A turntable must turn at least 182° each way from its middle and then stop dead. A loose dog between a groove in the turning gear and a fixed striker makes that possible. Please design the dog.

Datum: the slew axis and the gear's top face. The groove follows radius 153. It is 12 wide and 6 deep, with round ends centred 16° to each side of its middle. A lid's roof lies 4 above the gear. From it hangs the striker, down to 0.3 above the gear, between radii 147 and 159. Its flat radial ends lie 3° to each side of its middle, and with the turntable in its middle position it stands opposite the groove.

The drive can stall against the stop with 327 Nm. Spray water reaches the groove, and nobody can grease it. We need ten a year.

The dog's length is the real choice. If it spans a° to each side, the turntable stops at 180 + (16 − a) − (3 + a) = 193 − 2a. With a = 4 that is 185° each way, 3° more than asked, and the dog is still 21 mm long between its flat ends.

The lower part fills the groove's 6 mm depth, with round ends to match. At 11.8 wide it slides with 0.2 of play. The upper part stands 3.7 above the gear, 0.3 under the roof, so the lid keeps it in without a clip. Its ends are flat and radial, to meet the striker squarely.

At stall 327 / 0.153 = 2140 N passes through. That is under 60 MPa on the 11.8 by 3.4 contact, and 30 MPa on the groove's end. Stainless 316 carries this and does not rust fast in the wet groove. Milling from bar suits so small a piece.

CAD program (CadQuery, mm):

```python
"""Stop dog. Lies in the ring gear's groove, captive under the lid, and lets the slew go a little past a full turn. Origin on the slew axis, 40 below the gear's top face."""

import math
import cadquery as cq


def polar(radius, angle):
    return (radius * math.cos(math.radians(angle)), radius * math.sin(math.radians(angle)))


END_PLAY = 0.2
LID_CEILING = 44
DOG_R = 153
DOG_GROOVE_W = 12
DOG_FLOOR = 34
DOG_PLAY = 0.3
DOG_ARC = 4
GEAR_TOP = 40


def sector(inner, outer, middle, arc, z):
    """Part of a ring about the slew axis, with flat radial ends."""
    return (
        cq.Workplane("XY", origin=(0, 0, z))
        .moveTo(*polar(inner, middle - arc))
        .threePointArc(polar(inner, middle), polar(inner, middle + arc))
        .lineTo(*polar(outer, middle + arc))
        .threePointArc(polar(outer, middle), polar(outer, middle - arc))
        .close()
    )


def dog_track(middle, arc, width):
    inner, outer = DOG_R - width / 2, DOG_R + width / 2
    return (
        cq.Workplane("XY", origin=(0, 0, DOG_FLOOR))
        .moveTo(*polar(inner, middle - arc))
        .threePointArc(polar(inner, middle), polar(inner, middle + arc))
        .tangentArcPoint(polar(outer, middle + arc), relative=False)
        .threePointArc(polar(outer, middle), polar(outer, middle - arc))
        .tangentArcPoint(polar(inner, middle - arc), relative=False)
        .close()
    )


width = DOG_GROOVE_W - END_PLAY
track = dog_track(0, DOG_ARC, width).extrude(GEAR_TOP - DOG_FLOOR)
head = sector(DOG_R - width / 2, DOG_R + width / 2, 0, DOG_ARC, GEAR_TOP).extrude(LID_CEILING - DOG_PLAY - GEAR_TOP)

result = track.union(head)
```
